A right-angle vacuum valve shuts when a flat 32 mm poppet lands on a seat, and this part carries that seat and joins the inlet tube to the floor of the welded 304 body. Measured up from the floor's outside face, on one axis, the 1.6 mm floor has a 32.1 mm hole that widens to 33.1 mm over its lowest 0.8 mm, the tube (25.4 mm outside, 25.53 mm at most, 22.1 mm bore) ends at 2 mm, and the poppet stops at 7.5 mm with its O-ring groove spanning 23.8 to 26.8 mm in diameter. It takes 300,000 landings at up to 166 N (spring 118 + vacuum 51 − bellows 3) and 150 °C bakes, must leak less than 5e-9 mbar l/s of helium with 20 mm clear and no trapped gas, and can be reached after welding through a 36 mm bore above; 1,500 a year.

The seat must stay flat and leak-tight although the part is welded to both a tube and a thin floor. I turn it from 304, which welds to the body, and leave stock on the seat. That face is skimmed to Ra 0.8 through the 36 mm bore after welding, so weld distortion is cut away and the turning marks run round the seal.

The seat stands 5.9 mm above the floor's inside face, clear of the weld there. A 33 mm rim, 0.8 mm high, stops in the floor's step and sets the height. The 25.6 mm socket is 2 mm deep and takes the largest tube, and the 22.1 mm bore continues the tube's without a step.

The 32 mm outside diameter and 22.1 mm bore leave flat metal on both sides of the O-ring groove. After the 0.3 mm chamfers more than 200 mm² touches, so even the full load stays below 166 / 200 = 0.83 MPa.

The part in FreeCAD (millimetres):

```python
"""Seat plate."""

import FreeCAD as App
import Part
from FreeCAD import Vector

EDGE = 0.3
TUBE_BORE = 22.1
TUBE_SOCKET_D = 25.6  # takes ASTM A269 tube at its largest
SEAT_D, SEAT_T, SEAT_RIM_D, SEAT_RIM, SEAT_SOCKET = 32, 7.5, 33, 0.8, 2


def circles(piece, *wanted):
    """The circular edges at these (diameter, height) places."""
    return [e for e in piece.Edges if isinstance(e.Curve, Part.Circle) for d, z in wanted
            if abs(2 * e.Curve.Radius - d) < 0.01 and (e.Curve.Center - Vector(0, 0, z)).Length < 0.01]


plate = Part.makeCylinder(SEAT_D / 2, SEAT_T)
plate = plate.fuse(Part.makeCylinder(SEAT_RIM_D / 2, SEAT_RIM))
plate = plate.cut(Part.makeCylinder(TUBE_BORE / 2, SEAT_T + 2, Vector(0, 0, -1)))
plate = plate.cut(Part.makeCylinder(TUBE_SOCKET_D / 2, SEAT_SOCKET + 1, Vector(0, 0, -1)))
plate = plate.removeSplitter()

result = plate.makeChamfer(EDGE, circles(plate, (TUBE_BORE, SEAT_T), (SEAT_D, SEAT_T)))
Part.show(result)
```
